A status light shines through the left flank of a robot's body shell, near the nose. Design the window that fills the opening. 120 a year.

Datum: the floor below the robot's middle, x forward, z up. Seen from the side, the opening has its corners at (136, 186), (164, 156), (336, 156) and (336, 186). The shell is 4 mm thick. Its outer face is flat at y = 375 up to x = 220, then curves inward at 180 mm radius about an upright axis.

A stick-on LED strip goes behind the window. It lies on the shell's inner face and overlaps the opening by about 6 mm all round. The light must read as an even blue bar from across a hall. People brush past, and the shell is wiped with mild cleaner.

To be flush on both faces, the window has the shell's own thickness, 4 mm. Outside, nothing catches a sleeve; inside, the LED strip lies flat across window and shell and backs up the glued joint.

The material is translucent blue acrylic. It passes, colours and spreads the light; the LED strip lies right behind it, and through clear blue sheet each LED would show as a dot. With only 4 mm of sheet and no air gap, it blends only LEDs that sit close together, and their spacing is not given. So a piece of the sheet is laid on the lit strip before either is ordered; if dots show, the strip must have closer LEDs. The sheet can be bent hot and routed. Forward of x = 220 the piece must follow the shell round about 40 degrees of a 180 mm radius. It is bent on the same form as the shell, so the two curves agree without a bending tool of its own. Acrylic shrinks by about 2% when it is first heated for bending, some 4 mm over the window's length of 210 mm. So the blank is bent with 10 mm to spare all round, and only then routed to its outline.

The outline is the opening less 0.1 mm on every side, a gap that glue fills and the eye does not see. There are no screw holes, which would start cracks in acrylic and throw shadows in the bar.

CAD program (CadQuery, mm):

```python
"""Left lens."""

import math

import cadquery as cq

BASE_L, BASE_W, NOSE_R = 800, 750, 180
SHELL_T = 4
LIGHT = [(136, 186), (164, 156), (336, 156), (336, 186)]
SHRINK = 0.1

# the light window, shrunk all round
(x0, z0), (x1, z1), (x2, _), _ = LIGHT
top, bottom, right = z0 - SHRINK, z1 + SHRINK, x2 - SHRINK
slope = (x1 - x0) / (z0 - z1)
left = x0 + SHRINK * math.hypot(1, slope)

# centre of the nose corner
nose_x, nose_y = BASE_L / 2 - NOSE_R, BASE_W / 2 - NOSE_R

# straight part along the side of the base
flat = (
    cq.Workplane("XZ", origin=(0, BASE_W / 2, 0))
    .polyline([
        (left + slope * (z0 - top), top),
        (left + slope * (z0 - bottom), bottom),
        (nose_x, bottom),
        (nose_x, top),
    ])
    .close()
    .extrude(SHELL_T)
)

# curved part round the nose corner, with a radial end
bend = (
    cq.Workplane("YZ", origin=(nose_x, nose_y, 0))
    .moveTo(NOSE_R - SHELL_T / 2, (top + bottom) / 2)
    .rect(SHELL_T, top - bottom)
    .revolve(math.degrees(math.asin((right - nose_x) / NOSE_R)), (0, 0, 0), (0, -1, 0))
)

result = flat.union(bend)
```
